At 0.2 m/s a 92 kg cleaning robot may touch a person or a wall, and this part takes the touch and slides back 20 mm. It wraps the nose of a body 472 mm wide. Measured from the drive axle, the middle and the floor, two guide rods with M6 ends meet it 365 mm ahead, at ±145 mm and 80 mm high. A spring round each rod, 16 mm inside, presses there through an 18 mm washer, with up to 106 N at full stroke. The front shell's edge lies 174 mm high, the side panels begin 219 mm ahead, and the caster's frame reaches 369 mm ahead within ±56 mm. Two obstacle sensors, 24 mm wide and 31 mm high, sit at (±161, 367 ahead, 121 high) and look across the nose, 39 degrees inward from straight ahead. Indoor use with wet floors; 1,000 a year.

One curved shell must hold the sensors at an angle and take knocks, so I mould it in ABS, 3 mm thick; 1,000 a year carries the mould. The tool opens forward, and the sides splay by 1.5 degrees to release.

The bumper is 500 mm wide, so it meets an obstacle before the 472 mm body does. Its ends stop 240 mm ahead of the axle, which leaves 21 mm to the side panels for the 20 mm stroke. The upper edge, at 172 mm, passes 2 mm under the front shell.

Each sensor sits in a pocket whose floor runs back by 35 mm toward the outside and ends in a wall at the required angle. A 6 mm hole there passes its lead. The shell's curve ends this wall 28 mm from its root, but at the brief's place the sensor would reach to 29 mm: its edge would overhang by 1 mm, and its front corner, 3 mm off the wall, would stand nearly 3 mm out of the shell, where a knock can strike it. So I depart from that place, and set sensor and hole 4 mm along the wall toward the middle, at ±158 mm and 364 mm ahead, at the same angle. The sensor then ends 25 mm from the root, and its front corner lies 0.2 mm within the shell; tape behind it may be 0.3 mm thick.

Two round bosses take heat-set M6 inserts for the rods. At its end a boss measures 15.4 mm outside and 8 mm inside, or 136 mm², so the spring's 106 N presses it with only 0.8 MPa. Inside corners are rounded by 1.5 mm, except at the roots of the bosses, which are drawn sharp. Knocks load them, so they must be rounded by 1 mm before the tool is made.

The model, in FreeCAD:

```python
"""Bumper."""

import math
import FreeCAD as App
import Part
from FreeCAD import Vector

WALL = 3
INSIDE_R = WALL / 2  # where two moulded walls meet
SKIRT_Z = 62
CROWN = 650
BUMPER_TOP = 172
BUMPER_END = -240  # its stroke ahead of the side panels
BUMPER_ROWS = [
    (SKIRT_Z - 4, 245, -395, 97, 0),
    (67, 250, -400, 102, -0.2),
    (82, 250, -400, 102, 0.3),
    (87, 246.5, -396.5, 99, 0.3),
    (150, 245.5, -395.5, 99, 0.6),
    (158, 235, -377, 126, 0.55),
    (BUMPER_TOP + 5, 229, -364, 150, 0.4),
]
BUMPER_HOLLOWS = {0: (3, 5), WALL: (1, 2, 4)}  # the rows that are inside corners of the outer and of the inner face
POCKET_Z, POCKET_INNER, POCKET_ROOT, POCKET_OUTER = (102, 141), (36, -391), (148, -356), (174, -377)
GUIDE_X, GUIDE_Z, GUIDE_Y, INSERT_HOLE, INSERT_L = 145, 80, -365, 8, 12.7  # for a heat-set M6 insert


def tan(degrees):
    return math.tan(math.radians(degrees))


def mid(pair):
    return (pair[0] + pair[1]) / 2


def span(pair):
    return abs(pair[1] - pair[0])


def shape(points, grow=0.0):
    """A polygon, grown all round."""
    face = Part.Face(Part.makePolygon(points + points[:1]))
    return face.makeOffset2D(grow, join=2) if grow else face


def block(x, y, z):
    return Part.makeBox(span(x), span(y), span(z), Vector(min(x), min(y), min(z)))


def rod(start, way, d, length, draft=0.0):
    """A round bar from start; with draft it narrows along its way."""
    if draft:
        return Part.makeCone(d / 2, d / 2 - length * tan(draft), length, start, way)
    return Part.makeCylinder(d / 2, length, start, way)


FORE = Vector(0, -1, 0)
AFT = Vector(0, 1, 0)
SIDES = (1, -1)
FAR = 900


def flipped(point):
    return Vector(-point.x, point.y, point.z)


def plan(z, half, front, rear, corner, inset=0.0, splay=0.0):
    """The body seen from above: a crowned nose, flat sides and round front corners."""
    half, front, rear, crown, corner = half - inset, front + inset, rear - inset, CROWN - inset, corner - inset
    nose = front + crown - math.sqrt(crown**2 - half**2)
    tail = Vector(half + (rear - nose) * tan(splay), rear, z)

    # the corner's arc touches the crown from within, and the side
    angle = math.radians(splay)
    along = Vector(math.sin(angle), math.cos(angle), 0)
    inward = Vector(-math.cos(angle), math.sin(angle), 0)
    crown_centre = Vector(0, front + crown, z)
    arm = Vector(half, nose, z) + inward * corner - crown_centre
    reach = arm.dot(along)
    arm = arm + along * (-reach - math.sqrt(reach**2 - arm.dot(arm) + (crown - corner) ** 2))
    centre = crown_centre + arm
    on_nose = crown_centre + arm * (crown / (crown - corner))
    on_side = centre - inward * corner
    between = centre + ((on_nose + on_side) * 0.5 - centre).normalize() * corner

    curves = [
        Part.Arc(flipped(on_nose), Vector(0, front, z), on_nose),
        Part.Arc(on_nose, between, on_side),
        Part.LineSegment(on_side, tail),
        Part.LineSegment(tail, flipped(tail)),
        Part.LineSegment(flipped(tail), flipped(on_side)),
        Part.Arc(flipped(on_side), flipped(between), flipped(on_nose)),
    ]
    return Part.Wire([curve.toShape() for curve in curves])


def bumper_pocket(side, inset):
    """A ramp that deepens outward, and ends in a wall that looks across the nose."""
    (x0, y0), (x1, y1), (x2, y2) = POCKET_INNER, POCKET_ROOT, POCKET_OUTER
    corners = [(x0 - 1, y0 - 15), (x0, y0), (x1, y1), (2 * x2 - x1, 2 * y2 - y1), (2 * x2 - x1, y0 - 15)]
    low, high = POCKET_Z
    flare = [(y1 + 6, low + 1.5), (y1 + 6, high - 1.5), (y0 - 25, high + 1.5), (y0 - 25, low - 1.5)]
    pocket = shape([Vector(side * x, y, low - 10) for x, y in corners], inset).extrude(Vector(0, 0, high - low + 20))
    pocket = pocket.common(shape([Vector(-FAR / 2, y, z) for y, z in flare], inset).extrude(Vector(FAR, 0, 0)))
    edges = [e for e in pocket.Edges if e.BoundBox.YMax > y0 - 1 and abs(e.CenterOfMass.x) < 2 * x2 - x1 - 1]
    return pocket.makeFillet(INSIDE_R + inset, edges).Solids[0]


def lies_on(edge, solid):
    """Whether the middle of an edge is on the surface of a solid."""
    middle = Part.Vertex(edge.valueAt((edge.FirstParameter + edge.LastParameter) / 2))
    return middle.distToShape(solid.Shells[0])[0] < 0.01


def bumper_skin(inset):
    wires = [
        plan(z - slope * inset, half - 3, front, BUMPER_END + 90, corner, inset, 1.5)
        for z, half, front, corner, slope in BUMPER_ROWS
    ]
    skin = Part.makeLoft(wires, True, True)
    skin = skin.common(block((-FAR, FAR), (-FAR, BUMPER_END + 30), (0, FAR))).Solids[0]
    for row in BUMPER_HOLLOWS.get(inset, ()):  # inside corners are rounded, here and round the pockets
        height = BUMPER_ROWS[row][0] - BUMPER_ROWS[row][4] * inset
        crease = [e for e in skin.Edges if abs(e.CenterOfMass.z - height) < 0.05 and isinstance(e.Curve, Part.Circle)]
        skin = skin.makeFillet(INSIDE_R, crease).Solids[0]
    pockets = [bumper_pocket(side, inset) for side in SIDES]
    pocketed = skin.cut(pockets).Solids[0]
    if inset == WALL:
        rims = [
            e for e in pocketed.Edges
            if not e.Degenerated and lies_on(e, skin) and any(lies_on(e, pocket) for pocket in pockets)
        ]
        pocketed = pocketed.makeFillet(INSIDE_R, rims).Solids[0]
    return pocketed


def pocket_wall(side):
    """The sensor's place on a pocket's end wall."""
    along = Vector(side * (POCKET_OUTER[0] - POCKET_ROOT[0]), POCKET_OUTER[1] - POCKET_ROOT[1], 0).normalize()
    return Vector(side * POCKET_ROOT[0], POCKET_ROOT[1], mid(POCKET_Z)) + along * 13  # farther out, the sensor's corner would leave the shell


bumper = bumper_skin(0).cut(bumper_skin(WALL))
bumper = bumper.common(block((-FAR, FAR), (-FAR, BUMPER_END), (SKIRT_Z, BUMPER_TOP)))
middle_skin = bumper_skin(WALL / 2)
for side in SIDES:  # bosses for the guide rods, and the pocket sensors' cable holes
    foot = Vector(side * GUIDE_X, GUIDE_Y, GUIDE_Z)
    bore = [rod(foot, FORE, INSERT_HOLE, INSERT_L), rod(foot + FORE * INSERT_L, FORE, INSERT_HOLE, 30, 2)]  # drafted past the insert
    boss = rod(foot, FORE, INSERT_HOLE + 7.4, 30, -0.5).cut(bore).common(middle_skin)
    bumper = bumper.fuse(boss).removeSplitter()
    bumper = bumper.cut(rod(pocket_wall(side) + Vector(0, -6, 0), AFT, 6, 16))

result = bumper
Part.show(result)
```
